Every belt idler in the soldering robot runs on two 695 bearings, one pressed 4 mm deep into each end of an 18 mm wide pulley. Between them the pulley's bore is 11 mm. We want the piece that keeps the inner rings apart: four per machine, 800 a year.

The inner rings have a 5 mm bore and are 7.6 mm across. Seals and outer rings turn with the pulley at up to 500 rpm and must not be touched.

Here is the catch. The spacer is shut in once the second bearing is pressed home. Only then is the pulley pushed onto a fixed stud of 4.98 mm, whose end has a 0.5 mm chamfer. The fitter can't see or reach the spacer, and the stud must still find its way through.

Two bearings of 4 mm in an 18 mm pulley leave 10 mm, which is the spacer's length. Its ends are 7.4 mm across, so they touch only the inner rings.

A plain tube of that diameter would drop 1.8 mm in the 11 mm bore, and the stud's 0.5 mm chamfer would miss the hole. So the middle has a collar of 10.6 mm. The spacer can now sit at most 0.2 mm off centre, and the chamfer leads the stud in.

The collar stops 1 mm short of each end to stay clear of seals and outer rings. The 5.2 mm bore has 0.11 mm of play all round on the stud. Even when the spacer rests on one side, the collar stays 0.09 mm away from the turning pulley.

It is turned from 303 bar, which cuts cleanly and doesn't rust inside the closed pulley. It is symmetrical, so either end may go in first.

The part in CadQuery (millimetres):

```python
"""Long spacer."""

import cadquery as cq

PULLEY_WIDTH = 18
BEARING_695 = (5, 7.6, 13, 4)
SPACER_D = 7.4
SPACER_BORE = 5.2
LONG_SPACER = PULLEY_WIDTH - 2 * BEARING_695[3]
SPACER_COLLAR = BEARING_695[2] - 2.4
SPACER_NOSE = 1

result = (
    cq.Workplane("XY")
    .circle(SPACER_D / 2)
    .extrude(LONG_SPACER)
    .union(
        cq.Workplane("XY")
        .workplane(offset=SPACER_NOSE)
        .circle(SPACER_COLLAR / 2)
        .extrude(LONG_SPACER - 2 * SPACER_NOSE)
    )
    .cut(cq.Workplane("XY").circle(SPACER_BORE / 2).extrude(LONG_SPACER))
)
```
